This cover closes the terminal compartment of a 400 V motor drive (IP55, hosed down). Plant staff take it off yearly with one screwdriver.

Datum: rim face, middle (x), rim's lower edge (z).

- Rim: 330 mm wide; at each stud an ear widens it inward to x = ±127. The next cover begins at z 427.5.
- Foam, 7 mm wide and 4 mm thick, runs 9.75 mm inside the cover's edge; squeeze it to 2.6 mm.
- Six quarter-turn studs at x = ±136, z 41, 212 and 383: 6 mm shank, 12 x 2.5 mm cross pin, upright when free. Each spring presses the cover rearward with 41 N, from a cup 7 mm high and 13 mm over its barbs, seated 3 mm before the rim.
- Show locked and free.
- Slots in the rim, 26 x 2.6 mm at x = ±85, z 406, carry the unlatched cover, one way up only.
- A shield stands 2 mm proud of the rim.
- Depth: at most 60 mm.
- 2,000 a year.

The seal must not depend on how hard the springs push. So six bosses, one round each latch, stand on the rim, while the cover's edge stays 0.5 mm off it. Two sealing ribs end 2.6 mm before the rim and squeeze the 4 mm foam by 35%.

Each boss holds a 12.5 mm bore, in which the cup's 13 mm barbs grip. A keyed opening in its floor passes shank and upright pin. Sunk ticks above it, one level and one upright, show locked and free.

Two tongues, 24 mm wide, reach 15 mm behind the rim face into the slots and carry the cover. They stand at the upper end only, so it cannot go on upside down.

Bosses, ribs and tongues in one piece suit injection moulding, and PC-ABS V0 resists flame near live parts. Walls are 3 mm. Nine cross ribs stiffen the front; at most 1.9 mm thick, they stay under two thirds of the wall, which limits sink marks, and they clear the shield by 3 mm. The outside has 3° of draft.

The part in build123d (millimetres):

```python
"""Lower cover. Six deep wells hold the latches' springs and stand on the rim's ears. Two tongues carry it when it is unlatched, and key it.

The origin lies in the rim face, at the middle of the cover's width and height, 213.25 above the rim's lower edge; X is right, Y up, Z toward the viewer.
The constants count heights from 30 below the rim's lower edge, and depths from the wall, 290 behind the rim face.
"""

import math
from build123d import *

def grid(xs, zs):
    return [(x, z) for z in zs for x in xs]


def pair(offset, middle=0):
    return (middle - offset, middle + offset)


WIDTH = 330
HEIGHT = 865
HALF = WIDTH / 2
SHEET, PLATE = 1.5, 3
INNER = HALF - SHEET
BOX_BOTTOM, BOX_TOP, SEAM = 30, 830, 457
DUCT = 135  # depth of the air duct; the heat sink's face lies here
BAY = DUCT + SHEET  # back of the sealed compartment
RIM = 290
GUIDE = 27
GLAND_D = 233
FOAM_SET = 2
GLAND_PLATE_Z = BOX_BOTTOM - FOAM_SET - PLATE
COVER_WALL, COVER_GAP, COVER_DRAFT = 3, 0.5, 3
CROWN, CROWN_RISE = 312, 5
COVER_CORNER, COVER_EDGE = 5, 2.5
COVER_ROOT = 1
UPPER_SPAN, LOWER_SPAN = (SEAM + COVER_GAP, BOX_TOP), (BOX_BOTTOM, SEAM - COVER_GAP)
FIXING_X, WELL = 136, 13.2
LOWER_FIXING_Z = (71, 242, 413)
LATCHES = grid(pair(FIXING_X), LOWER_FIXING_Z)
SCREW_SEAT, LATCH_SEAT = 302, RIM + COVER_WALL
LATCH_TICKS, TICK_FLOOR = {14: (9, 1), 21: (1, 6)}, 308.1  # sizes by height over each latch: its slot lies level when locked, upright when free
FIELD_WIDTH, FIELD_FLOOR, FIELD_SLOPE = 95, 309, 30
LOWER_FIELD = (40.5, 440.5)
SEAL_RIBS = (7.5, 12)
SEAL_SET = 2.6
SEAL_CORNER = 18
TONGUES = grid(pair(85), [436])
TONGUE = (24, 1.4)
TONGUE_TIP = 275
RIB = 1.6
LOWER_RIB_TIP = 295
LOWER_RIBS = 9
STUD_SHANK = 6
CROSS_PIN, CROSS_PIN_LENGTH = 2.5, 12
CUP_SEAT = 12.5
CUP_HEIGHT = 7
KEYPAD_Z = 562.5
BEZEL_FACE = 313
POCKET_FLOOR = 300
FOIL_SIZE, FOIL_BAR = (76, 46.5), 3
FOIL = 0.25
FOIL_Z = pair((FOIL_SIZE[1] + FOIL_BAR) / 2, KEYPAD_Z)  # keys, display
KEYS_Z = 543.5
BOARD = 1.6
KEYPAD_BOARD_FACE = 305.5
FAN_D = 80
TRAY_Z = 795
LEDGE_D = pair(35, FAN_D)
SINK_Z = 415
MODULE_HEIGHT = 30
INVERTER_Z = 350
BUS = DUCT + MODULE_HEIGHT  # level of every module, capacitor and choke terminal
CAN_Z = (108, 200)
BAR = 3
LINK = 2.5
FILM = 0.5
PLUS_LEVEL = BUS + LINK + FILM
TERMINAL_Z = 195
BLOCK_X = (-97.5, 0, 97.5)
SPACER = 50
SHIELD_SPACER = 55
SHELF_SHEET = 2.5
SHELF = BAY + SPACER  # underside of the terminal plate
SHELF_TOP = SHELF + SHELF_SHEET
BLOCK_HEIGHT = 17
RISER = 26
RISER_Z = (160, 240)
MOTOR_LEVEL = SHELF_TOP + BLOCK_HEIGHT
MAINS_LEVEL = MOTOR_LEVEL + RISER
LINK_GUARD_Z = (50, 167)
SHIELD_D = SHELF_TOP + SHIELD_SPACER
SHIELD_STEP = -39.5
DECK = SHELF_TOP + SPACER
DECK_HALF = 108
DECK_LEG_Z = 575
STIRRER = (56, 560)
GUARD = 2
DATUM = {
    "side": (HALF, HEIGHT / 2, 0), "back plate": (0, HEIGHT / 2, SHEET), "top flange": (0, HEIGHT, 0), "bottom flange": (0, 0, 0),
    "partition": (0, SINK_Z, DUCT), "roof": (0, BOX_TOP, DUCT), "floor": (0, BOX_BOTTOM, DUCT), "air guide": (0, BOX_BOTTOM, GUIDE),
    "earth rail": (0, BOX_BOTTOM + SHEET, SHELF), "fan ledge": (INNER, TRAY_Z, sum(LEDGE_D) / 2), "rail seat": (0, SEAM, RIM - 2 * SHEET),
    "cross rail": (0, SEAM, RIM), "grille": (0, BOX_BOTTOM, DUCT / 2), "gland plate": (0, GLAND_PLATE_Z, GLAND_D), "fan tray": (0, TRAY_Z, FAN_D),
    "upper cover": (0, sum(UPPER_SPAN) / 2, RIM), "lower cover": (0, sum(LOWER_SPAN) / 2, RIM),
    "bezel": (0, KEYPAD_Z, POCKET_FLOOR), "key foil": (0, FOIL_Z[0], BEZEL_FACE - FOIL), "display foil": (0, FOIL_Z[1], BEZEL_FACE - FOIL),
    "key mat": (0, KEYS_Z, KEYPAD_BOARD_FACE), "keypad board": (0, KEYPAD_Z, KEYPAD_BOARD_FACE - BOARD),
    "sink": (0, SINK_Z, DUCT), "minus plate": (0, INVERTER_Z, BUS), "middle plate": (0, sum(CAN_Z) / 2, BUS),
    "film": (0, INVERTER_Z, BUS + LINK), "plus plate": (0, INVERTER_Z, PLUS_LEVEL),
    "terminal plate": (0, TERMINAL_Z, SHELF), "riser": (BLOCK_X[0], TERMINAL_Z, SHELF_TOP), "shield": (0, TERMINAL_Z, SHIELD_D),
    "core case": (BLOCK_X[0], RISER_Z[1], MAINS_LEVEL + BAR / 2), "deck": (0, DECK_LEG_Z, DECK),
    "guard": (DECK_HALF, INVERTER_Z, DECK + SHEET), "filter guard": (SHIELD_STEP, INVERTER_Z, DECK + SHEET),
    "stirrer plate": (*STIRRER, DECK + SHEET), "link guard": (0, LINK_GUARD_Z[0], SHELF_TOP + GUARD / 2),
}
ON_BASE = (Align.CENTER, Align.CENTER, Align.MIN)
CUT, KEEP = Mode.SUBTRACT, Mode.INTERSECT


def front(datum, d=None):
    """Sketch in (x, z) at depth d; it extrudes toward the viewer."""
    return Plane((-datum[0], -datum[1], 0 if d is None else d - datum[2]), x_dir=(1, 0, 0), z_dir=(0, 0, 1))


def level(datum, z):
    """Sketch in (x, d) at height z; it extrudes downward."""
    return Plane((-datum[0], z - datum[1], -datum[2]), x_dir=(1, 0, 0), z_dir=(0, -1, 0))


def patch(us, vs, radius=0, mode=Mode.ADD):
    """A rectangle between two pairs of limits."""
    size = abs(us[1] - us[0]), abs(vs[1] - vs[0])
    with Locations((sum(us) / 2, sum(vs) / 2)):
        if radius:
            RectangleRounded(*size, radius, mode=mode)
        else:
            Rectangle(*size, mode=mode)


def drafted(datum, centre, size, radius, span, angle, mode=Mode.ADD):
    """A block that has its size at span[0], and widens by the angle on the way to span[1]."""
    sections = []
    for d, grow in zip(span, (0, abs(span[1] - span[0]) * math.tan(math.radians(angle)))):
        with BuildSketch(front(datum, d)) as section:
            patch(pair(size[0] / 2 + grow, centre[0]), pair(size[1] / 2 + grow, centre[1]), radius and radius + grow)
        sections.append(section.sketch)
    loft(sections, ruled=True, mode=mode)


def bosses(datum, points, diameter, span, angle=0, mode=Mode.ADD):
    """Round bosses or bores that have their diameter at span[0], and widen by the angle on the way to span[1]."""
    height = abs(span[1] - span[0])
    radii = [diameter / 2, diameter / 2 + height * math.tan(math.radians(angle))]
    with Locations(front(datum, min(span))), Locations(*points):
        if angle:
            Cone(*(radii if span[1] > span[0] else radii[::-1]), height, align=ON_BASE, mode=mode)
        else:
            Cylinder(diameter / 2, height, align=ON_BASE, mode=mode)


def roots(part, z):
    """The inside corners in which walls, ribs and bosses rise from the flat faces at this Z."""
    faces = part.faces().filter_by(Plane.XY).filter_by_position(Axis.Z, *pair(0.01, z))
    return [edge for face in faces for edge in face.edges()
            if any(part.is_inside(edge @ 0.5 + (face.normal_at() + face.normal_at().cross(edge % 0.5) * way) * 0.1) for way in pair(1))]


def grown(size, margin):
    return (size[0] + 2 * margin, size[1] + 2 * margin)


def pin_passages(points, play=0.3):
    """A latch stud passes here with its cross pin upright."""
    with Locations(*points):
        Circle((STUD_SHANK + play) / 2)
        RectangleRounded(CROSS_PIN + play, CROSS_PIN_LENGTH + play, 0.6)


def crowned(datum, inset):
    """Trims the part to the covers' crown, or to a face that lies inset under it."""
    radius = (HALF ** 2 + CROWN_RISE ** 2) / (2 * CROWN_RISE) - inset
    reach = HALF + 5
    end = CROWN - inset - radius + math.sqrt(radius ** 2 - reach ** 2)
    with BuildSketch(level(datum, datum[1])) as section:
        with BuildLine():
            ThreePointArc((reach, end), (0, CROWN - inset), (-reach, end))
            Polyline((-reach, end), (-reach, RIM - 5), (reach, RIM - 5), (reach, end))
        make_face()
    extrude(section.sketch, amount=HEIGHT / 2, both=True, mode=KEEP)


def cover_room(datum, size, field, ribs, wells, tongues):
    """The hollow behind a cover, less its two sealing ribs, stiffening ribs and the backs of its sunk field and wells."""
    centre, top, (rib_rows, rib_tip) = datum[:2], CROWN + 1, ribs
    with BuildPart() as seal_ribs:
        for inset in SEAL_RIBS:
            outer, inner = pair(RIB / 2, inset)
            drafted(datum, centre, grown(size, -outer), SEAL_CORNER - outer, (RIM + SEAL_SET, top), 0.6)
            drafted(datum, centre, grown(size, -inner), SEAL_CORNER - inner, (RIM + SEAL_SET, top), -0.6, CUT)
    with BuildPart() as room:
        drafted(datum, centre, grown(size, -COVER_WALL), COVER_CORNER - 2, (RIM + COVER_GAP, top), -COVER_DRAFT)
        crowned(datum, COVER_WALL)
        drafted(datum, (0, sum(field) / 2), (FIELD_WIDTH + 3.4, field[1] - field[0] + 2), 4, (FIELD_FLOOR - COVER_WALL, top), FIELD_SLOPE, CUT)
        back, crown = room.faces().filter_by(Plane.XY).sort_by(Axis.Z)[-1], room.faces().sort_by(Axis.Z)[-1]
        fillet(back.edges() + crown.inner_wires()[0].edges(), COVER_WALL / 2)
        add(seal_ribs.part, mode=CUT)
        for z in rib_rows:
            drafted(datum, (0, z), (WIDTH - 2 * SEAL_RIBS[1], RIB), 0, (rib_tip, top), 0.6, CUT)
        for place in tongues:
            drafted(datum, place, TONGUE, 0, (TONGUE_TIP, top), 0.6, CUT)
        points, across, foot = wells
        bosses(datum, points, across, (foot, top), 1, CUT)
        upright_edges = room.edges().filter_by(lambda edge: abs((edge % 0.5).Z) > 0.9)
        fillet([edge for edge in upright_edges if edge.vertices().filter_by_position(Axis.Z, *pair(0.01, rib_tip - RIM))], COVER_WALL / 2)
        walls = [face for face in room.faces() if abs(face.normal_at().Z) < 0.1]
        fillet([edge for wall in walls for edge in wall.edges() if edge.bounding_box().min.Z > SCREW_SEAT - RIM], COVER_ROOT)
    return room.part


def cover_shell(datum, span, field, ribs, wells, tongues=()):
    """A crowned tray with a sunk field down its middle."""
    size, top = (WIDTH, span[1] - span[0]), CROWN + 1
    room = cover_room(datum, size, field, ribs, wells, tongues)
    with BuildPart() as shell:
        drafted(datum, datum[:2], size, COVER_CORNER, (RIM + COVER_GAP, top), -COVER_DRAFT)
        crowned(datum, 0)
        fillet(shell.faces().sort_by(Axis.Z)[-1].edges(), COVER_EDGE)
        add(room, mode=CUT)
        drafted(datum, (0, sum(field) / 2), (FIELD_WIDTH, field[1] - field[0]), 3, (FIELD_FLOOR, top), FIELD_SLOPE, CUT)
        fillet(roots(shell.part, FIELD_FLOOR - RIM), COVER_ROOT)
    return shell.part


datum, foot, cup_rim = DATUM["lower cover"], WELL + 3.5, LATCH_SEAT + CUP_HEIGHT
lead_in = math.degrees(math.atan((WELL - CUP_SEAT) / 2 / (CROWN - cup_rim)))
rib_rows = [LOWER_FIXING_Z[0] + k * (LOWER_FIXING_Z[-1] - LOWER_FIXING_Z[0]) / (LOWER_RIBS - 1) for k in range(LOWER_RIBS)]
shell = cover_shell(datum, LOWER_SPAN, LOWER_FIELD, (rib_rows, LOWER_RIB_TIP), (LATCHES, foot, RIM), TONGUES)
with BuildPart() as cover:
    add(shell)
    for place in TONGUES:
        drafted(datum, place, TONGUE, 0, (TONGUE_TIP, RIM + COVER_GAP), 0.6)
    bosses(datum, LATCHES, foot, (RIM, RIM + COVER_GAP), 1)
    bosses(datum, LATCHES, CUP_SEAT, (cup_rim, CROWN), lead_in, CUT)
    bosses(datum, LATCHES, CUP_SEAT, (LATCH_SEAT, cup_rim), mode=CUT)
    fillet(roots(cover.part, LATCH_SEAT - RIM), COVER_ROOT)
    for (x, z), (rise, size) in grid(LATCHES, LATCH_TICKS.items()):
        drafted(datum, (x, z + rise), size, 0.4, (TICK_FLOOR, CROWN), FIELD_SLOPE, CUT)
    with BuildSketch(front(datum)):
        pin_passages(LATCHES)
    extrude(amount=COVER_WALL + COVER_ROOT, mode=CUT)

result = cover.part
```
